A small servo swings the claw that locks a delivery robot's lid. It hangs under the rim plate of the cargo opening and needs a support. The claw itself turns on a pin elsewhere, so a pull at the lid does not reach the servo.

Measured from the point where the servo's level axis meets the claw:
- Servo's back face 39 mm to the left, upright. It has two M3 threads, 7 mm deep, 2 mm above and 26 mm below the axis.
- Rim plate's underside 31 mm above. It has two 4.5 mm holes, 58 mm to the left and 7 mm fore and aft of the axis.
- Once the plate is fitted, its screws can be reached only from above.
- Servo torque: 3 Nm at most. The servo's horn pushes the claw through a screw head 14 mm below the axis.
- Room: 26 mm forward, 17 mm rearward.
- Damp air. 300 a year.

Two faces at right angles need joining, so an angle of bent sheet is enough. I cut it by laser from 4 mm 5052-H32, which bends without cracking at a 6 mm inside radius and needs no paint here.

It is 28 mm wide, within the room fore and aft. The upright leg lies flat against the servo's back and reaches 35 mm below the axis, 9 mm past the lower screw. At full torque the horn pushes the claw with 3,000 / 14 = 214 N, and the same force pushes the servo back, fore or aft. In the plane of this leg that makes 214 × 35 / (4 × 28² / 6) = 14 MPa at the bend, which is little. But the force acts 41 mm beside the leg and twists it, and this sets the thickness. In 3 mm sheet it would make 3 × 214 × 40.5 / (28 × 3²) = 103 MPa of shear, and 5052-H32 may yield at about 93 MPa, so a jammed claw could leave the bracket bent. In 4 mm sheet it makes 3 × 214 × 41 / (28 × 4²) = 59 MPa. The servo takes M3 × 10 screws, which reach 6 mm into its 7 mm threads. The two 3.4 mm holes let the servo be lined up with the claw before tightening.

The upper leg is 28 mm long and lies under the rim plate. Its two 5.4 mm holes take M4 clinch nuts, so the screws go in from above and nobody has to hold a nut underneath. The servo's push acts 45 mm below the plate and 58 mm beside the screws. At 14 mm apart they bear 214 × 45 / 14 = 688 N each up or down, and 214 × 58 / 14 = 887 N each sideways. M4 is strong enough, but friction holds only some 800 N at each, so after a jam check that the bracket has not shifted in the plate's holes. The nuts' flanges stay about 5 mm clear of the bend, where the sheet is flat.

The part in CadQuery (millimetres):

```python
"""Latch bracket, where it sits in the robot: x points left, y to the rear, z up. The servo's axis meets the claw at (0, LATCH_Y, LATCH_Z)."""

import cadquery as cq

SHEET, BEND_R = 4, 6  # the servo's push twists the upright leg
RIM_Z = 632
CLINCH_HOLE = {4: 5.4, 5: 6.4}
CLEAR = {3: 3.4, 4: 4.5, 5: 5.5, 6: 6.6, 8: 8.4}
LATCH_Y = 264
LATCH_Z = 601
SERVO_BACK = 39
SERVO_SCREWS = [(0, 2), (0, -26)]
BRACKET_SCREWS = [(58, LATCH_Y - 7), (58, LATCH_Y + 7)]


x, t, low = SERVO_BACK, SHEET, LATCH_Z - 35
bracket = (
    cq.Workplane("XZ", origin=(0, LATCH_Y, 0))
    .polyline([(x, low), (x, RIM_Z), (x + 28, RIM_Z), (x + 28, RIM_Z - t), (x + t, RIM_Z - t), (x + t, low)])
    .close()
    .extrude(14, both=True)
)
bracket = (
    bracket.edges("|Y")
    .edges(cq.selectors.NearestToPointSelector((x, LATCH_Y, RIM_Z)))
    .fillet(BEND_R + t)
)
bracket = (
    bracket.edges("|Y")
    .edges(cq.selectors.NearestToPointSelector((x + t, LATCH_Y, RIM_Z - t)))
    .fillet(BEND_R)
)
bracket = (
    bracket.copyWorkplane(cq.Workplane("YZ", origin=(x + t, LATCH_Y, LATCH_Z)))
    .pushPoints(SERVO_SCREWS)
    .hole(CLEAR[3], t)
    .copyWorkplane(cq.Workplane("XY", origin=(0, 0, RIM_Z)))
    .pushPoints(BRACKET_SCREWS)
    .hole(CLINCH_HOLE[4], t)
)

result = bracket
```
